We need a conductor that earths a transformer's laminated core and joins its two steel end frames electrically. The clamping bolts are insulated and cannot do it. Quantity: 3,000 a year.

Heights are from the core's underside. The cabinet plate lies 2 mm below it. The frames' outer faces are 76 mm apart. On the centre line each frame has an opening 10 mm wide, from the plate to 4 mm up. Above it an M4 stud, 13 mm up, stands 8 mm out of the frame, for an 8 mm toothed washer and a nut.

The frames and studs are already bolted on when this part is fitted from below. It must then be joined to every sheet that reaches the underside, along one line only, since a second line could let current circulate through the sheets. Everything is then varnished. The air is dry, up to 40 °C.

The path is clear: under the core, out through both frames and up to the studs. There it lies outside the core's flux, so no current is driven round it.

I blank a 9 × 1 mm strip of DC01 steel and bend it into a U, 76 mm inside. Steel welds readily to the laminations, and one TIG seam along the strip's edge reaches every sheet at the underside. It stays unplated, because zinc would spoil the weld; the varnish protects it later.

At 1 mm thick it leaves 1 mm above the cabinet plate. The 9 mm width passes the 10 mm openings and is wider than the 8 mm washer.

The ends are forks with 4.3 mm slots, open at the top, so they slide up onto the fixed studs. Closed holes would mean springing each end out by 8 mm.

From stud to stud its resistance is about 0.13 × 0.1 / 9 = 1.4 mΩ, plus the joints, still to be tested.

The model, in CadQuery:

```python
"""Earth strap. The core's underside is at z = 0; the forks slide up onto the studs.

STUD_Z alone is measured from the cabinet plate, FRAME_T below the core.
"""

import cadquery as cq

STACK = 72
FRAME_T = 2
FACE = STACK / 2 + FRAME_T
STRAP_W, STRAP_T, STRAP_R, STRAP_H, FORK_W = 9, 1, 1, 18, 4.3
STUD_Z = 15
UP = (True, True, False)

inside = (
    cq.Workplane("XY")
    .box(2 * FACE, STRAP_W, STRAP_H, centered=UP)
    .edges("|Y and <Z")
    .fillet(STRAP_R)
)
fork = (
    cq.Workplane("YZ", origin=(0, 0, STRAP_H))
    .slot2D(2 * (STRAP_H + FRAME_T - STUD_Z) + FORK_W, FORK_W, 90)
    .extrude(FACE + STRAP_T, both=True)
)

result = (
    cq.Workplane("XY", origin=(0, 0, -STRAP_T))
    .box(2 * (FACE + STRAP_T), STRAP_W, STRAP_H + STRAP_T, centered=UP)
    .edges("|Y and <Z")
    .fillet(STRAP_R + STRAP_T)
    .cut(inside)
    .cut(fork)
)
```
